The front of a thruster's motor unit needs a fairing that also steadies the cable. The datum is the front rim of the motor base, and distances run forwards from it.

Requirements:
- Close the base smoothly. Its rim is 40 mm across with a 35 mm bore, and has two M3 threads, 5 mm deep, 16.2 mm either side of the axis.
- Let a 6.3 mm cable jacket out at the top, lying across the rim, and take tugs off its bond.
- Clear a block of potting that stands 9.5 mm forward, within radius 16.2 mm at its front and 17.3 mm at the rim. It already leaves room round the screws, and for locating tabs at 45° to the screws' line: grooves 1.8 mm wide, from radius 15.5 mm outward, that run 1.8 mm into the bore.
- Flood fully, for use in salt water at up to 3,000 m.
- Stay within 30 mm of the rim.
- Come off with a hexagon key.

The only loads are water flow, knocks and cable tugs. Quantity: 5,000 a year.

The fairing must be light, open to water and able to clamp a cable. I injection mould it in polycarbonate as a 2 mm shell, 25.5 mm long.

Two deep recesses, 6.2 mm wide, let M3 x 8 cap screws sit near the rim. Their floors are 3 mm thick, so 5 mm of screw reaches into the thread. The floors lie on the base and carry the clamp load straight to it, and a wall round each recess ties them to the shell.

The cable notch is 5.8 mm deep for a 6.3 mm jacket. Tightening the screws therefore squeezes the jacket by 0.5 mm against the rim, and friction takes a tug before the potting does.

Four tabs, 1.5 mm long, enter the base's bore with 0.1 mm of play and centre the shell. Three slots in the lower edge, 1.4 mm wide, let water in, and air escapes at the notch's corners.

The model, in build123d:

```python
"""Nose cone.

The axis runs along Y, the tip points to -Y and Z is up. A station is a place along Y; the base's front rim lies at Y = -8.5.
"""

import functools
import math
from build123d import *

DRAFT = 0.7
TAPER = math.tan(math.radians(DRAFT))
WALL = 2
PLAY = 0.1  # on each side of a moulded fit
BODY_R = 20  # nose and base
M3_CLEAR = 3.4
BASE_Y = -8.5
BASE_BORE_R = 17.5
NOSE_SCREW_X = 16.2
NOSE_L = 25.5
NOSE_CURVE = [(6, 1.9), (12.5, 6.4), (17.5, 13), (19.5, 19.5)]  # radius, distance from the tip
RECESS_D, RECESS_FLOOR, RECESS_EDGE = 6.2, 3, 0.4
TOWER_R = RECESS_D / 2 + 1.5
NOSE_RIB_T, NOSE_RIB_GAP = 1.2, 10
CABLE_D, CABLE_PINCH = 6.3, 0.5  # the nose screws clamp the jacket between the notch and the base's rim
CABLE_Y = BASE_Y - CABLE_D / 2
TAB_W, TAB_R, TAB_L = 1.2, 15.8, 1.5  # four tabs centre the nose in the base
VENT_W, VENT_DEPTH, VENT_PITCH = 1.4, 3, 4
STRUT_ANGLES = (45, 135, 225, 315)  # where the tabs stand
EDGE = 0.3  # lead-in chamfers


def across(y):
    """The plane square to the axis at a station; it faces the nose."""
    return Plane.XZ.offset(-y)


def wedge(angle, rows):
    """The sections of a tab, from rows of station, inner radius, outer radius and width."""
    sections = []
    for y, inner, outer, width in rows:
        with BuildSketch(across(y)) as section:
            with PolarLocations((inner + outer) / 2, 1, angle):
                Rectangle(outer - inner, width)
        sections.append(section.sketch)
    return sections


def ogive(curve, tip_y, shoulder_y, rim_y, wall=0):
    """Half the section of a fairing from its tip to its open rim; with a wall, that of the room inside."""
    way = math.copysign(1, rim_y - tip_y)
    points = [Vector(0, tip_y), *[Vector(r, tip_y + way * d) for r, d in curve], Vector(BODY_R, shoulder_y)]
    slopes = [(points[1] - points[0] + Vector(1, 0)).normalized(), Vector(2 * TAPER, way).normalized()]
    skin = Edge.make_spline(points, slopes, scale=False)
    if wall:
        points = [skin.position_at(t) + skin.tangent_at(t).cross(Vector(0, 0, -way)) * wall for t in (0.15, 0.3, 0.5, 0.7, 0.85, 1)]
        points = [Vector(0, tip_y + way * wall * 1.2), *points[:-1], Vector(BODY_R - wall, shoulder_y)]
    rim_r = BODY_R - wall + abs(rim_y - shoulder_y) * (TAPER if wall else -TAPER)
    with BuildSketch() as half:
        with BuildLine():
            Spline(*points, tangents=slopes, tangent_scalars=(1, 1))
            Polyline(points[-1], *[(rim_r, rim_y)] * (rim_y != shoulder_y), (0, rim_y), points[0])
        make_face()
    return half.sketch


def nose_recesses():
    """The rooms for the two nose screws. They open outward in a vee, which leaves no feather edge."""
    with BuildPart() as recesses:
        for y, r in ((BASE_Y - RECESS_FLOOR, RECESS_D / 2), (BASE_Y - NOSE_L, RECESS_D / 2 + NOSE_L * TAPER)):
            with BuildSketch(across(y)):
                with Locations((NOSE_SCREW_X, 0)):
                    Circle(r)
                    Rectangle(r, r, rotation=-45, align=Align.MIN)
        loft()
        mirror(about=Plane.YZ)
    return recesses.part


def nose_dome():
    """The nose as a solid, with the rims of its recesses rounded."""
    with BuildPart() as dome:
        revolve(ogive(NOSE_CURVE, BASE_Y - NOSE_L, BASE_Y, BASE_Y), Axis.Y)
        add(nose_recesses(), mode=Mode.SUBTRACT)
        fillet(dome.edges(Select.NEW), RECESS_EDGE)
    return dome.part


@functools.cache
def make_nose_cone():
    tip_y, floor_y = BASE_Y - NOSE_L, BASE_Y - RECESS_FLOOR
    screws = [(NOSE_SCREW_X, 0), (-NOSE_SCREW_X, 0)]
    with BuildPart() as room:
        revolve(ogive(NOSE_CURVE, tip_y, BASE_Y, BASE_Y, WALL), Axis.Y)
        # Left standing in the shell: the towers round the recesses, the tabs' ribs and a middle rib
        with BuildSketch(across(BASE_Y)):
            with Locations(*screws):
                Circle(TOWER_R)
        extrude(amount=NOSE_L, taper=-DRAFT, mode=Mode.SUBTRACT)
        with BuildSketch(across(BASE_Y)):
            with PolarLocations(TAB_R, 4, 45):
                Rectangle(BODY_R - TAB_R, TAB_W, align=(Align.MIN, Align.CENTER))
        extrude(amount=NOSE_L, taper=-DRAFT, mode=Mode.SUBTRACT)
        with BuildSketch(across(BASE_Y - NOSE_RIB_GAP)):
            Rectangle(NOSE_RIB_T, 2 * BODY_R)
        extrude(amount=NOSE_L, taper=-DRAFT, mode=Mode.SUBTRACT)
    with BuildPart() as nose:
        add(nose_dome())
        add(room.part, mode=Mode.SUBTRACT)
        with Locations(across(floor_y)), Locations(*screws):
            Hole(M3_CLEAR / 2, RECESS_FLOOR)
        for angle in STRUT_ANGLES:
            loft(wedge(angle, [(BASE_Y, TAB_R, BASE_BORE_R - PLAY, TAB_W), (BASE_Y + TAB_L, TAB_R + 0.1, BASE_BORE_R - EDGE, TAB_W - 0.1)]))
        # The notch presses the cable against the base's rim, and its corners let the air out
        with BuildSketch(Plane.XY.offset(TAB_R)):
            with BuildLine():
                r, y = CABLE_D / 2, CABLE_Y + CABLE_PINCH
                ThreePointArc((-r, y), (0, y - r), (r, y))
                Polyline((r, y), (r + PLAY, BASE_Y), (-r - PLAY, BASE_Y), (-r, y))
            make_face()
        extrude(amount=BODY_R, mode=Mode.SUBTRACT)
        # Three slots underneath flood the nose
        with BuildSketch(Plane.XY.offset(-TAB_R)):
            with Locations((0, BASE_Y)), GridLocations(VENT_PITCH, 0, 3, 1):
                SlotOverall(2 * VENT_DEPTH, VENT_W, rotation=90)
        extrude(amount=-BODY_R, mode=Mode.SUBTRACT)
    return nose.part


result = make_nose_cone()
```
